Between the limbs of a transformer core, two neighbouring coils need stops that keep them from shifting up or down toward the yokes. Each window is 134 mm wide, 358 mm high and 186 mm deep; the coils are 334 mm high and centred in it, which leaves 12 mm at each end, and packs of 0.25 mm aramid leaves take up the play. Measured from a limb's axis, a coil's solid side runs from 45 to 99 mm, and the next limb's axis is at 220 mm. Two stops go at each end of a window, centred 50 mm in front of and behind the core's middle, and cooling air must still pass between the coils. If a coil settles off its other supports, allow 2.5 kN from it on one stop. The core is earthed, the windings are live, and the insulation is class F (155 °C). Yearly need: 4,800.

GPO-3 laminate insulates and bears pressure, and a plain block can be sawn from strip with no tooling. The grade bought must be rated for 155 °C.

The block is 11 mm high in a 12 mm gap. The last millimetre is left for the aramid leaves, so coils of slightly different height can be packed without cutting the block.

At 130 mm long it fits between the limbs with 2 mm to spare at each end and reaches across both coils, taking the full 54 mm of each side. One block thus stops two coils.

The width is 40 mm. Under one coil that gives 54 x 40 = 2,160 mm² of bearing, and 2,500 / 2,160 = 1.2 MPa, a light load for the laminate. Two such blocks take 80 mm of the 186 mm depth, but only in the 12 mm gaps at the coils' ends. The yokes close the window above and below, so air comes and goes at the front and back, through the slot of 220 - 2 x 99 = 22 mm between the coils, and the blocks leave that open over its full 334 mm. There are no holes, because the block is glued to its pack of leaves, and the pack to the yoke. It needs the glue: other supports carry the coil, and leaves in steps of 0.25 mm can leave a little play, in which a loose block could creep out as the core hums.

CAD program (CadQuery, mm):

```python
"""Coil block."""

import cadquery as cq

WINDOW_H = 358
PAD_L = 130
BLOCK_W = 40
SHIM_T = 1
COIL_H = 334
BLOCK_H = (WINDOW_H - COIL_H) / 2 - SHIM_T

length = PAD_L
width = BLOCK_W
thickness = BLOCK_H

result = cq.Workplane("XY").rect(length, width).extrude(thickness)
```
